Behind the last cabin bulkhead of a cargo helicopter, an arch carries the rear rotor. A sloping tie holds the arch down and also drags it forward. Your part keeps the arch at its distance.

- It fills the 515 mm between the arch's front face and the bulkhead's rear face. Both are upright, parallel and of 6061.
- Across the aircraft it may take the room from 709 to 737 from the centre plane. Outside that lies the skin's doubler. The arch's face runs from 709 to 739, but the bulkhead's ends at 731.
- The tie meets the arch below, and its top edge there is the height datum. Your part's centre line runs 26 above it.

Flight load: 7 kN of push. Hard landing: 10 kN of pull. Dry inside. 24 a year, one for each side of each aircraft.

A short straight strut between two parallel faces can be a sawn piece of square tube with square ends. I use 20 x 20 with a 2 mm wall, 515 long, in 6061-T6, so that it can be welded to the arch and the bulkhead.

The room across is 28 mm, which would take a 25 x 25 tube. The bulkhead is narrower, though: from 709 that tube would reach to 734, so its outer wall would miss the bulkhead's edge by 1 mm and couldn't be welded to its face. The 20 x 20 tube lies from 709 to 729, and leaves 2 of the bulkhead's face outside it for the weld. On its given centre line the strut stays 16 above the tie, which leaves space to weld both.

The section has 144 mm², all of it on both faces. The 10 kN pull gives 69 MPa, well under what 6061 bears beside a weld. The larger tube has 184 mm², but at the bulkhead only 130 of them would be held, which makes 77 MPa, and the lopsided seat would add bending to that.

Under push the ends yield near 16 kN, over twice the flight load. Buckling with pinned ends takes about 20 kN by Euler's formula, so the tube needs no support along its length.

The part in OpenSCAD (millimetres):

```openscad
// Tail strut. x runs forward from the arch's front face; z = 0 is the centre line, 26 above the tie's top edge.

$fn = 96;

BAY = 550;
TUBE = 30;
TUBE_WALL = 2;
WEB = 5;
STRUT = 20;  // it lies from 709 to 729 across, so that all four walls stand on the bulkhead, which ends at 731

width = STRUT;
height = STRUT;
wall = TUBE_WALL;
length = BAY - TUBE - WEB;

module box_tube(width, height, wall) {
    difference() {
        square([width, height], center = true);
        square([width - 2 * wall, height - 2 * wall], center = true);
    }
}

rotate([90, 0, 90])
    linear_extrude(height = length)
        box_tube(width, height, wall);
```
